The glass lid of a benchtop vacuum centrifuge turns on two pins. This part holds the left one. Datum: the hinge line at the left end of the lid's bar.

- Pin: 10 mm diameter, moving 2 mm down and 0.7 mm up. Its washer reaches 1.5 mm outboard.
- Cover: underside 24.5 mm down; rear flange 16.5 mm back, ending 37 mm down. Slot 1.7 to 5.3 mm outboard, 9.3 mm fore and aft. 4.5 mm holes 12 and 30 mm inboard, 27 mm forward.
- Rear panel, fitted after the cover: inner face 18 mm back; 4.5 mm hole 12 mm inboard, 125 mm down.
- A 9.5 mm hose crosses 6 mm forward, 67 mm down.
- Room: 40 mm forward and inboard.
- Open lid pushed back: the pin pulls up with 780 N; the lid's tail presses the cover 9 mm back. Moment 7.2 N m.
- Acid vapour, ethanol wiping.
- 1,000 a year.

Pushing the open lid back tips this bracket. The two cover holes lie in one line across, so screws there resist tipping poorly. An arm therefore runs down to the rear panel, 100 mm below the cover, where 7,200 / 100 = 72 N holds it. The arm's 18 mm neck sees 72 × 76 / (3 × 18² / 6) = 34 MPa. A notch behind the neck lets the hose through.

Only an 18 mm wide ear passes the cover's slot. Its upright hole, 10.3 × 13 mm, gives the pin its 2.7 mm of travel and 0.3 mm of play. Behind the ear, a shoulder supports the cover from below, close to where the lid's tail presses.

The part is laser cut and bent from 3 mm stainless 304, which needs no paint on its cut edges against acid vapour. Two flanges turn inward to meet cover and panel. Their 5.4 mm holes take M4 clinch nuts, because nobody can hold a loose nut inside once the rear panel is on. The nuts must be the hardened stainless kind made for stainless sheet: ordinary ones are too soft to clinch into 304.

The part in OpenSCAD (millimetres):

```openscad
// Left hinge bracket. Only the ear stands above the cover. The shoulder backs the lid's stop, and the stay takes its moment to the rear panel.
// The origin lies on the bench, under the centrifuge's spindle; x runs to the right, y to the rear and z up. The brief's datum is at (-100, 188, 277).

$fn = 96;

T = 1.5;  // the cover's sheet
REAR = 206;
TOP = 254;
HINGE_Y = 188;
HINGE_Z = 277;
BRACKET_X = 102;
BRACKET_T = 3;  // this part's sheet, and its bends' inner radius
BRACKET_W = 18;
BRACKET_SCREWS = [[-88, 161], [-70, 161]];  // in the cover's top
STAY_SCREWS = [[-88, 152]];  // in the rear panel
PIVOT_D = 10;
FLOAT = [-2, 0.7];
eps = 0.01;

t = BRACKET_T;
x = -BRACKET_X;
under = TOP - T;
y = BRACKET_SCREWS[0][1];
z = STAY_SCREWS[0][1];
low = under - 2 * t;
back = REAR - 2 * t;
w = BRACKET_W / 2;

function arc(r, from, to, steps = 24) =
    [for (i = [0 : steps]) let (a = from + (to - from) * i / steps) [t + r * cos(a), r * sin(a)]];

// A bend and its leg. The origin is the middle of the sheet's edge, on the inner face; the sheet ends towards +y and bends to +x.
module flange(width, length) {
    linear_extrude(width, center = true)
        polygon(concat(
            [[-t, -eps]],
            arc(2 * t, 180, 90),
            [[t + length, 2 * t], [t + length, t]],
            arc(t, 90, 180),
            [[0, -eps]]
        ));
}

module plate() {
    translate([x - t, 0, 0])
        rotate([90, 0, 90])
            linear_extrude(t)
                difference() {
                    union() {
                        polygon([
                            [y - 11, low], [HINGE_Y - w, low], [HINGE_Y - w, HINGE_Z], [HINGE_Y + w, HINGE_Z],
                            [HINGE_Y + w, under], [REAR - t, under], [REAR - t, 228],
                            [y + 7, 228], [y + 7, 196], [back - 6, z + 12], [back, z + 12],
                            [back, z - 12], [back - 10, z - 12], [y - 11, 188]
                        ]);
                        translate([HINGE_Y, HINGE_Z]) circle(w);
                    }
                    hull()
                        for (f = FLOAT)
                            translate([HINGE_Y, HINGE_Z + f]) circle(d = PIVOT_D + 0.3);
                }
}

difference() {
    union() {
        plate();
        translate([x, y, low]) rotate([90, 0, 0]) flange(22, 36);
        translate([x, back, z]) flange(24, 20);
    }
    for (p = BRACKET_SCREWS)
        translate([p[0], p[1], low]) cylinder(r = 2.7, h = 2 * t + eps);
    for (p = STAY_SCREWS)
        translate([p[0], REAR + eps, p[1]]) rotate([90, 0, 0]) cylinder(r = 2.7, h = 2 * t + eps);
}
```
